- Swings a toy robot's right arm out through 72° and carries its weight.
- Datum: shoulder axis, x toward the wrist, z up.
- Shoulder: a nylon sleeve, bore 5.1 mm, from z −0.05 to −6.55. The bar must not lift out.
- Wrist: a 4 mm peg at x = 36, parallel to the shoulder, between faces at z −0.05 and 4.85.
- A sliding plate, z 4.9 to 6.7, turns the bar through a 3.7 mm slot. It acts 7 mm from the axis, 78° from x toward +y.
- At full swing the bar's +y flank meets a stop 2.1 mm off its centre line, x 3.7 to 5.8, up to z = 2.4.
- On the −y side a parallel bar with 7 mm eyes comes within 7.1 mm, centre line to centre line.
- Load: 5 N down on the arm, up to 50 mm from the shoulder axis.
- Runs dry, indoors. 200,000 a year.

The bar turns in nylon and on a peg without grease, so I mould it in acetal. Pivots, crank and bar come out as one piece.

It is 4.2 mm wide, which puts its flank on the stop, and 4.8 mm high, which leaves 0.1 mm between the wrist's faces. The wrist eye is 7 mm across with a 4.1 mm bore.

A trunnion of 5 mm reaches 6.6 mm down, 0.05 mm past the sleeve. A washer-head screw in its end closes on the trunnion and leaves the bar free. With 5 N at 50 mm the trunnion bends with 250 N mm, or 21 MPa around its screw hole. A recess from above keeps the shoulder from becoming a thick lump.

The crank uses only the upper half of the height, from z = 2.6, so that it passes 0.2 mm over the stop. Its 3.6 mm pin ends just below the top of the plate. A groove 1.2 mm deep runs along the bar's top.

The model, in OpenSCAD:

```openscad
// Right drive bar.

$fn = 96;

DRAFT = 0.7;
PILOT_D = 1.8;
SHORT_SCREW = 6;
PLAY = 0.1;
LEAD_IN = 0.3;
BAR_LENGTH = 36;
BAR_HEIGHT = 4.8;
BAR_WIDTH = 4.2;
BAR_EYE = 7;
BAR_SHUT = 16;  // the bar's angle with the arm folded in, from the toy's back toward its outside
PIVOT_D = 4;
// the drive bar's trunnion, which turns in a sleeve of the frame
SHOULDER_D = 5;
SHOULDER_EYE = 8;
SHOULDER_FOOT = -6.6;
// the crank; its angle with the arm folded in, from the toy's front toward its outside
TAIL_R = 7;
TAIL_SHUT = 86;
CAM_PIN_D = 3.6;
SLIDER_Z = 4.9;
SLIDER_T = 1.8;

side = 1;
eps = 0.01;

tail_angle = side * (180 - BAR_SHUT - TAIL_SHUT);
pin = TAIL_R * [cos(tail_angle), sin(tail_angle)];

// A round recess, d across at its top; its side leans in by the draft.
module recess(d, top, floor) {
    lean = tan(DRAFT);
    translate([0, 0, floor])
        cylinder(h = top - floor + eps, r1 = d / 2 - (top - floor) * lean, r2 = d / 2 + eps * lean);
}

// A hole going up from its mouth, with a lead-in there.
module bore(d, mouth, floor, lead = LEAD_IN, draft = 0) {
    deep = floor - mouth;
    translate([0, 0, mouth])
        rotate_extrude()
            polygon([
                [0, -eps], [d / 2 + lead, -eps], [d / 2 + lead, 0], [d / 2, lead],
                [d / 2 - deep * tan(draft), deep], [0, deep]
            ]);
}

// An upright pivot with a lead-in at its end, rooted eps deep.
module peg(d, length) {
    translate([0, 0, -eps])
        cylinder(h = length - LEAD_IN + eps, d = d);
    translate([0, 0, length - LEAD_IN])
        cylinder(h = LEAD_IN, r1 = d / 2, r2 = d / 2 - LEAD_IN * tan(40));
}

// The cored hole for a tapping screw.
module pilot(mouth, floor) {
    bore(PILOT_D + 0.05, mouth, floor, draft = 0.6);
}

// Along +x from its pivot, with an eye at each end.
module bar(width, height, eye) {
    difference() {
        union() {
            translate([0, -width / 2, 0])
                cube([BAR_LENGTH, width, height]);
            cylinder(h = BAR_HEIGHT, d = eye);
            translate([BAR_LENGTH, 0, 0])
                cylinder(h = BAR_HEIGHT, d = BAR_EYE);
        }
        translate([BAR_LENGTH, 0, 0])
            bore(PIVOT_D + PLAY, 0, BAR_HEIGHT + eps, 0.2);
    }
}

// The arm of the crank, drawn tight round the shoulder and the cam pin.
module crank() {
    foot = BAR_HEIGHT / 2 + 0.2;
    translate([0, 0, foot])
        linear_extrude(height = BAR_HEIGHT - foot)
            hull() {
                circle(r = SHOULDER_EYE / 2 - 0.2);
                translate(pin)
                    circle(r = CAM_PIN_D / 2 + 0.6);
            }
}

module groove(x0, x1, width, r, depth) {
    hull()
        for (x = [x0 + r, x1 - r], y = [-width / 2 + r, width / 2 - r])
            translate([x, y, 0])
                recess(2 * r, BAR_HEIGHT, BAR_HEIGHT - depth);
}

difference() {
    union() {
        bar(BAR_WIDTH, BAR_HEIGHT, SHOULDER_EYE);
        crank();
        translate([pin[0], pin[1], BAR_HEIGHT])
            peg(CAM_PIN_D, SLIDER_Z + SLIDER_T - 0.05 - BAR_HEIGHT);
        mirror([0, 0, 1])
            peg(SHOULDER_D, -SHOULDER_FOOT);
    }
    pilot(SHOULDER_FOOT, SHOULDER_FOOT + SHORT_SCREW + 0.6);
    recess(3.4, BAR_HEIGHT, 1.8);
    groove(9, BAR_LENGTH - 5, 1.2, 0.5, 1.2);  // the groove along its top
}
```
